A bench-top hotplate stirrer needs a cover that closes its moulded housing from below and carries its feet; 20,000 a year. Datum: x = y = 0 under the hot plate's middle, y rearward, z = 0 at the housing's lower edge.

- Housing opening: 175 mm wide, from y = -197 to 105.5, corners R10.5, front edge bowed by 6.5 mm.
- Housing ribs along both sides end at z = 2.5 and rest on the cover.
- Four housing bosses with 3 mm pilots for 3.5 mm screws: (±72, -158), ending at z = 26, and (±72, 78), at z = 34.
- Four feet with 6 mm necks, 2.5 mm long, at (±76, -179) and (±76, 94); up to 45 N each.
- Air enters around y = -120 and under the motor at y = 0. A 12.5 mm ball must stay out.
- Mains wiring lies above. Wiped with detergent or 70% ethanol.

The screw bosses end 26 and 34 mm above the housing's edge, and that shapes this cover. Four hollow towers rise to meet them, 12 mm across at the top. The screws go in from below and seat on the towers' 2.5 mm ends, so 13 mm screws are enough. From a flat floor the same grip would take screws of about 37 and 45 mm.

It is injection moulded in glass-filled PBT, flame-retardant because mains wiring lies above. The floor is 2.5 mm thick, which brings it up to the housing's ribs, and it clears the housing by 0.3 mm all round. The towers taper by 1.5° a side to leave the mould. Ribs 2 mm high tie them together.

Each foot's hole is within 22 mm of a tower's axis, so its 45 N has a short way through the floor to a boss. Air enters by 24 slots of 26 x 2.5 mm, too narrow for the 12.5 mm ball.

CAD program (CadQuery, mm):

```python
"""Bottom cover. Here z = 0 is the bench; the housing's lower edge, the brief's datum, is at z = BASE = 8."""

import math
import cadquery as cq

WALL, DRAFT = 2.5, 1.5
BASE = 8
HALF_W, NOSE, BOW, BACK, CORNER_R = 90, -199.5, 6.5, 108, 13
RIB_T = 1.5
CASE_BOSSES = [(s * 72, y, z) for y, z in ((-158, 34), (78, 42)) for s in (-1, 1)]
COVER_GAP, TOWER_D, TOWER_WALL, VENT, VENT_PITCH, VENT_FIELDS = 0.3, 12, 2, (26, 2.5), 7, ((-120, 5), (5, 7))
FEET = [(s * 76, y) for y in (-179, 94) for s in (-1, 1)]
FOOT_STEM = 6


def plan(inset):
    """The housing's outline at its lower edge."""
    x, front, back = HALF_W - inset, NOSE + inset, BACK - inset
    return (
        cq.Sketch()
        .segment((x, front + BOW), (x, back))
        .segment((x, back), (-x, back))
        .segment((-x, back), (-x, front + BOW))
        .arc((-x, front + BOW), (0, front), (x, front + BOW))
        .assemble()
        .vertices()
        .fillet(CORNER_R - inset)
    )


cover = (
    cq.Workplane("XY", origin=(0, 0, BASE))
    .placeSketch(plan(WALL + COVER_GAP))
    .extrude(WALL, taper=DRAFT)
)

for x, y, z in CASE_BOSSES:
    flare = (z - BASE) * math.tan(math.radians(DRAFT))
    cover = cover.union(
        cq.Workplane(obj=cq.Solid.makeCone(TOWER_D / 2 + flare, TOWER_D / 2, z - BASE, pnt=cq.Vector(x, y, BASE)))
    )

# the foot of each tower is the only full circle on the plate's upper face
cover = (
    cover.edges("%CIRCLE")
    .filter(lambda e: e.IsClosed() and abs(e.Center().z - BASE - WALL) < 0.1)
    .fillet(0.8)
)

for x, y, z in CASE_BOSSES:
    flare = (z - BASE) * math.tan(math.radians(DRAFT))
    foot = cq.Vector(x, y, BASE)
    inner = TOWER_D / 2 - TOWER_WALL
    cover = cover.cut(cq.Workplane(obj=cq.Solid.makeCone(inner + flare, inner, z - BASE - WALL, pnt=foot)))
    cover = cover.cut(cq.Workplane(obj=cq.Solid.makeCylinder(1.95, z - BASE, pnt=foot)))

# ribs that tie the towers together
(x, front, _), back = CASE_BOSSES[1], CASE_BOSSES[-1][1]
ribs = cq.Workplane("XY", origin=(0, 0, BASE + WALL))
cover = cover.union(
    ribs.pushPoints([(0, front), (0, back)]).rect(2 * x - TOWER_D, RIB_T).extrude(2)
)
cover = cover.union(
    ribs.pushPoints([(-x, (front + back) / 2), (x, (front + back) / 2)])
    .rect(RIB_T, back - front - TOWER_D)
    .extrude(2)
)

cover = cover.cut(
    cq.Workplane("XY", origin=(0, 0, BASE)).pushPoints(FEET).circle(FOOT_STEM / 2).extrude(WALL)
)
for y, rows in VENT_FIELDS:
    cover = cover.cut(
        cq.Workplane("XY", origin=(0, y, BASE))
        .rarray(VENT[0] + 10, VENT_PITCH, 2, rows)
        .slot2D(*VENT)
        .extrude(WALL)
    )

result = cover
```
